Coolant must not get under the cable cap on the side of a motor (IP65). This gasket lies between the cap and a flat aluminium face. Positions are from the cap's centre: x across, y toward the motor's rear.
- The cap's rim is 37 × 32 mm with 2 mm corners.
- Two feet under the cap, 5.8 mm across at x ±14.8, y 0, stop it 1.2 mm above the face. They must bear on metal.
- A socket flange of 15.8 × 8.2 mm, centred at (−3, 8.5), and an earth terminal 5.5 mm wide at (12.8, 9.5) stand on the face inside the cap.
- A 2.5 mm dowel stands 2.9 mm out of the face at (0, −1).
- The cap comes off for service, in oily surroundings.
- 30,000 a year.

Oil rules out most soft rubbers, so this is nitrile. A flat shape is cheapest cut from sheet with a steel-rule die.

The sheet is 1.5 mm thick. The cap's feet stop at 1.2 mm, so it is squeezed by a fifth, however tight the screws are.

The outline follows the cap's rim. At each side a 6.2 mm wide notch goes round the foot with 0.2 mm to spare, so no rubber gets under the foot and spoils the stop. The gasket passes on the inner side of both feet.

One opening clears both the socket and the earth terminal. Its front edge slopes back toward the terminal, which keeps about 2.5 mm of rubber between the opening and the notch. The narrowest strip, beside the terminal, is 2.3 mm. The dowel has a 3.5 mm hole of its own, with rubber all round it.

CAD program (FreeCAD, mm):

```python
"""Cap gasket."""

import FreeCAD as App
import Part
from FreeCAD import Vector

GASKET_T = 1.5
FOOT_PLAY = 0.2
CLOCK_PIN = (2.5, 6)
CLOCK_Y = 66.5
FOOT_D = 5.8
CAP_Y = 67.5
CAP_L = 32
CAP_W = 37
CAP_SCREW_AT = 14.8
WINDOW_Y = 76
WINDOW_AT = -3
WINDOW_L = 8.4
WINDOW_W = 14
EARTH_AT = 12.8


def upright_edges(shape):
    return [e for e in shape.Edges if e.BoundBox.ZLength > GASKET_T / 2]


gasket = Part.makeBox(CAP_W, CAP_L, GASKET_T, Vector(-CAP_W / 2, -CAP_L / 2, 0))
gasket = gasket.makeFillet(2, upright_edges(gasket))

# clears the socket and the earth lug
front, rear = WINDOW_Y - CAP_Y - WINDOW_L / 2 - 0.3, CAP_L / 2 - 3.1
left, right, ear = WINDOW_AT - WINDOW_W / 2 - 1.3, WINDOW_AT + WINDOW_W / 2 + 1.3, EARTH_AT + 3.4
outline = [(left, front), (right, front), (ear, front + 2), (ear, rear), (left, rear), (left, front)]
window = Part.Face(Part.makePolygon([Vector(x, y, 0) for x, y in outline])).extrude(Vector(0, 0, GASKET_T))
window = window.makeFillet(1.5, upright_edges(window))

clock_hole = Part.makeCylinder(CLOCK_PIN[0] / 2 + 0.5, GASKET_T, Vector(0, CLOCK_Y - CAP_Y, 0))

# it passes inside the cap's feet: slots open to the sides
r = FOOT_D / 2 + FOOT_PLAY
x_out = CAP_SCREW_AT + FOOT_D
arc = Part.Arc(
    Vector(CAP_SCREW_AT, r, 0), Vector(CAP_SCREW_AT - r, 0, 0), Vector(CAP_SCREW_AT, -r, 0)
).toShape()
sides = Part.makePolygon([
    Vector(CAP_SCREW_AT, -r, 0),
    Vector(x_out, -r, 0),
    Vector(x_out, r, 0),
    Vector(CAP_SCREW_AT, r, 0),
])
slot = Part.Face(Part.Wire([arc] + sides.Edges)).extrude(Vector(0, 0, GASKET_T))
other_slot = slot.rotated(Vector(0, 0, 0), Vector(0, 0, 1), 180)

for tool in (window, clock_hole, slot, other_slot):
    gasket = gasket.cut(tool)

result = gasket
Part.show(result)
```
